Something has to hold the bottom end of a rover's antenna mast to the inside of the front wall. The mast is a tube, 16 mm outside and 12 inside. Its axis is upright and 15 mm behind the wall's inner face. The wall is 2 mm sheet.

The mast must stand on your part so its height is fixed, yet a 3 mm antenna lead comes out of its lower end and has to pass. It must be possible to fit and remove the mast with the body closed, so every screw has to be worked from outside the wall. When somebody pulls on the mast's top, its lower end pushes forward or back with about 830 N. A second holder sits 100 mm higher. The body is sealed against dust. Two a year.

I make it a split clamp, milled from 6061 and 16 mm high, with a flat face against the wall. The mast's bore is 16 mm and goes 13 deep. The remaining 3 mm is a floor with a 12 mm hole, so the tube's rim stands on metal while the lead drops through.

Two M4 screws through the wall, 12 mm to one side of the mast and 24 to the other, hold the block. Their threads are 10 mm deep, enough for the nearer screw's two thirds of the 830 N.

A 1.5 mm slit frees the rear jaw. The pinch screw also comes through the wall, 13 mm beside the mast's axis. It passes the fixed half in a 4.5 mm hole and threads into the jaw, which it draws forward onto the tube. The mast can therefore be released from outside while the block stays bolted on.

CAD program (CadQuery, mm):

```python
"""Mast foot. The lower clamp. The mast stands on its floor, and the antenna's lead passes through."""

from math import radians, tan
import cadquery as cq

EDGE = 0.5  # lead-in chamfer
PITCH = {3: 0.5, 4: 0.7, 5: 0.8, 6: 1.0, 8: 1.25, 10: 1.5}
CLEAR = {3: 3.4, 4: 4.5, 5: 5.5, 6: 6.6, 8: 9}
BLIND = 10  # depth of blind threads
SLIT_W = 1.5
BODY_L = 790
SHEET = 2
HALF_L = BODY_L / 2
MAST_X = 378
MAST_D = 16
MAST_WALL = 2
CLAMP_T = 16
CLAMP_JAW = 12
CLAMP_FLOOR = 3
CLAMP_EDGE = 6
CLAMP_FIXED, CLAMP_PINCH = (-12, 24), 13  # screws beside the mast, all driven from outside the front wall


def outline(*points):
    """A closed outline: (x, y), or (x, y, corner radius), extruded to the clamp's thickness."""
    body = cq.Workplane("XY").polyline([p[:2] for p in points]).close().extrude(CLAMP_T / 2, both=True)
    for x, y, r in (p for p in points if len(p) == 3):
        body = body.edges("|Z").edges(cq.selectors.NearestToPointSelector((x, y, 0))).fillet(r)
    return body


def tapped(m, depth):
    """A blind thread from z = 0 downward, drilled three pitches deeper."""
    core, bottom = (m - PITCH[m]) / 2, -depth - 3 * PITCH[m]
    return (
        cq.Workplane("XZ")
        .polyline([(0, 0), (m / 2, 0), (m / 2, -depth), (core, -depth), (core, bottom), (0, bottom - core * tan(radians(20)))])
        .close()
        .revolve(360, (0, 0, 0), (0, 1, 0))
    )


CLAMP_BACK = HALF_L - SHEET - MAST_X

near, far = CLAMP_FIXED[0] - CLAMP_EDGE, CLAMP_FIXED[1] + CLAMP_EDGE
clamp = (
    outline((CLAMP_BACK, near), (CLAMP_BACK, far), (-CLAMP_JAW, far, 3), (-CLAMP_JAW, near / 3, 8), (-3, near, 3))
    .faces(">Z").workplane(origin=(0, 0, 0))
    .hole(MAST_D - 2 * MAST_WALL)
    .faces(">Z").workplane(origin=(0, 0, 0))
    .cskHole(MAST_D, MAST_D + 2 * EDGE, 90, depth=CLAMP_T - CLAMP_FLOOR)
    .cut(cq.Workplane("XY").box(SLIT_W, far, CLAMP_T, centered=(True, False, True)))
)
for y in CLAMP_FIXED:
    clamp = clamp.cut(tapped(4, BLIND).rotate((0, 0, 0), (0, 1, 0), 90).translate((CLAMP_BACK, y, 0)))

pinch = cq.Workplane("YZ", origin=(0, CLAMP_PINCH, 0))
clamp = clamp.cut(pinch.circle(2).extrude(-CLAMP_JAW)).cut(pinch.circle(CLEAR[4] / 2).extrude(CLAMP_BACK))

result = clamp
```
